The shuttle carries a tape cartridge 20 mm into a drive and then 4 mm down. Datum, mm: x from the cartridge's middle, y forward from its rear edge, z from its underside as it lies in the shuttle.

- Cartridge 105.4 x 102 x 21.5, 220 g. A hand may push it rearward with 100 N. Its left rear lower corner is cut 6.2 wide, 3.8 long, 4.5 high; only that way round may it enter.
- Its door, right side, y under 26, z 6 to 16, must be pushed open on entry; a pin leaves there.
- Springs, 4 high, reach its side notches at y 31, z 4.9. Hold-down springs need seats 16 long at x ±48.5, y 49, z 23.
- Ø3 cam pins: z 10.7; left y 23 and 71, right y 39 and 71.
- Frame walls: x ±54.3.
- When down, it clears the Ø40 chuck (0,51) and Ø6.6 pads (±38,13/94), on which the cartridge lands 0.9 above it.

50,000 a year.

A tray folded from 0.8 mm quarter-hard stainless 304 does all of this in one progressive stamping. Stainless has no zinc to burn where the springs are welded on.

The walls leave 0.3 mm beside the cartridge and 0.5 mm to the frame. An opening of 86 x 63 mm clears the chuck and the rear pads, and the floor ends short of the front ones. The right wall stops 28 mm before the cartridge's rear edge to let the pin out, and its end is bent inward 2.6 mm as the tab that opens the door.

Two upturned tabs stop the cartridge. Half the push on the narrower one, 3 mm above the sheet's middle, gives 50 x 3 / (8.3 x 0.8²/6) = 170 MPa, under the 210 MPa yield of soft sheet. An uneven push would load one tab more, so this needs a test. At the cartridge's left edge, all 100 N falls on the narrower tab and gives 340 MPa, which would bend it in soft sheet. So the sheet is quarter-hard 304, which yields at 515 MPa and still folds at the tray's inside radius of 0.8 mm.

A third tab stands 3.4 mm ahead of the stops, to let only the cut corner pass. The cut is 4.5 mm high, so a tab as high as the stops, 4.6 mm above the floor, would catch it by 0.1 mm; this one reaches 4 mm and leaves 0.5 mm. A cartridge put in the wrong way round brings all 100 N onto this tab. A width of 3.6 mm would give 100 x 3 / (3.6 x 0.8²/6) = 780 MPa, which bends even quarter-hard sheet. So it is 6.5 mm wide, with the floor under it, out to the line of the left wall, which ends ahead of it. That gives 430 MPa. A 2 mm slot parts this added floor from the wall's fold.

Short lips carry the hold-down springs, and windows in the walls let the notch springs through.

CAD program (CadQuery, mm):

```python
"""Shuttle, drawn in its place in the drive when down: the brief's datum lies at (-13.3, 106, 11.3), and y runs rearward here."""

import cadquery as cq

HEIGHT = 41.65


def about(middle, size):
    return middle - size / 2, middle + size / 2


CART_W = 105.4
CART_L = 102
CART_H = 21.5
CART_X, CART_Y, CART_Z = -13.3, 55, 12.2  # under the middle of its reel, when loaded
CART_END, TAPE_Z = CART_Y + CART_L / 2, CART_Z + CART_H / 2
NOTCH_Y, NOTCH_Z, KEY_X, KEY_Y = 75, 16.2, (-67.1, -60.6), 102.6  # the key reaches out to the left wall's line
SHEET = 0.8  # stainless 304, quarter-hard
GAP = 0.3
SINK = 0.9
SHUTTLE_X = CART_W / 2 + GAP + SHEET / 2  # from the cartridge's middle to the middle of each wall
CAM_PINS = [(-1, 35), (-1, 83), (1, 35), (1, 67)]
CAM_Z = 22
LEAF_T = 0.3
LATCH_W = 4
SHUTTLE_Z, LIP_Z, LIP_Y = CART_Z - SINK - SHEET, CART_Z + CART_H + GAP + LEAF_T, 57
WALL_END = 80
TAIL_D, TAIL_HEAD = 2, 2.8


def block(x, y, z):
    """A box between two values on each axis."""
    size = [b - a for a, b in (x, y, z)]
    return cq.Workplane("XY").box(*size, centered=False).translate((x[0], y[0], z[0]))


def bent(plane, start, corner, end, span):
    """A sheet angle along a middle line, from x = start to the corner and on to y = end, drawn out between two offsets."""
    x, y = corner
    way = 1 if end > y else -1
    outer, inner = y - way * SHEET / 2, y + way * SHEET / 2
    bend_x, bend_y = x - 1.5 * SHEET, y + way * 1.5 * SHEET
    return (
        cq.Workplane(plane)
        .workplane(offset=span[0])
        .moveTo(start, outer)
        .lineTo(bend_x, outer)
        .tangentArcPoint((x + SHEET / 2, bend_y), relative=False)
        .lineTo(x + SHEET / 2, end)
        .lineTo(x - SHEET / 2, end)
        .lineTo(x - SHEET / 2, bend_y)
        .tangentArcPoint((bend_x, inner), relative=False)
        .lineTo(start, inner)
        .close()
        .extrude(span[1] - span[0])
    )


def pin_holes(body, pins, x, z, inward):
    """Countersunk holes in the walls of a loader piece, x from its middle, for the tails of staked pins."""
    for s, y in pins:
        way = -s if inward else s
        face = cq.Plane(origin=(CART_X + s * x + way * SHEET / 2, y, z), xDir=(0, 1, 0), normal=(way, 0, 0))
        body = body.copyWorkplane(cq.Workplane(face)).cskHole(TAIL_D, TAIL_HEAD, 90, depth=SHEET)
    return body


left, right = about(CART_X, 2 * SHUTTLE_X)
low, lip, start, end = SHUTTLE_Z + SHEET / 2, 8.5, 28, CAM_PINS[1][1] + 5

# channel with lips
shuttle = (
    block((left - SHEET / 2, right + SHEET / 2), (start, end), (SHUTTLE_Z, LIP_Z + SHEET))
    .edges("|Y")
    .fillet(2 * SHEET)
)
inside = (
    block((left + SHEET / 2, right - SHEET / 2), (start, end), (SHUTTLE_Z + SHEET, LIP_Z))
    .edges("|Y")
    .fillet(SHEET)
)
shuttle = shuttle.cut(inside).cut(block((left + lip, right - lip), (start, end), (LIP_Z - 1, HEIGHT)))

shuttle = shuttle.cut(block((CART_X, right + 1), (WALL_END - 2, end), (0, HEIGHT)))
for y in ((start, LIP_Y - 8), (LIP_Y + 8, end)):
    shuttle = shuttle.cut(block((left - 1, right + 1), y, (LIP_Z - 2.5, HEIGHT)))
shuttle = shuttle.cut(block((left - 1, right + 1), about(NOTCH_Y, 7), about(NOTCH_Z, LATCH_W + 0.6)))

shuttle = shuttle.union(block((left + 2.5, right - 2.5), (WALL_END - 2, KEY_Y - 2), about(low, SHEET)))
shuttle = shuttle.union(block((KEY_X[0], left + 3), (end + 2, KEY_Y - 2), about(low, SHEET)))  # floor under the key, a slot away from the wall's fold
# key, and stops for the cartridge, with their heights above the floor
for x, y, high in ((KEY_X, KEY_Y, 4), ((KEY_X[1] + 1.6, left + 16), CART_END, 4.6), ((right - 13, right - 2.5), CART_END, 4.6)):
    shuttle = shuttle.union(bent("YZ", KEY_Y - 3, (y + SHEET / 2, low), low + SHEET / 2 + high, x))
shuttle = shuttle.union(bent("XY", right - 2.6, (right, WALL_END + 0.6), WALL_END - 3, about(TAPE_Z, 7)))  # opens the door

window = block(about(CART_X, 86), about(65.5, 63), (SHUTTLE_Z, SHUTTLE_Z + SHEET)).edges("|Z").fillet(3)
shuttle = shuttle.cut(window)
shuttle = pin_holes(shuttle, CAM_PINS, SHUTTLE_X, CAM_Z, True)

result = shuttle
```
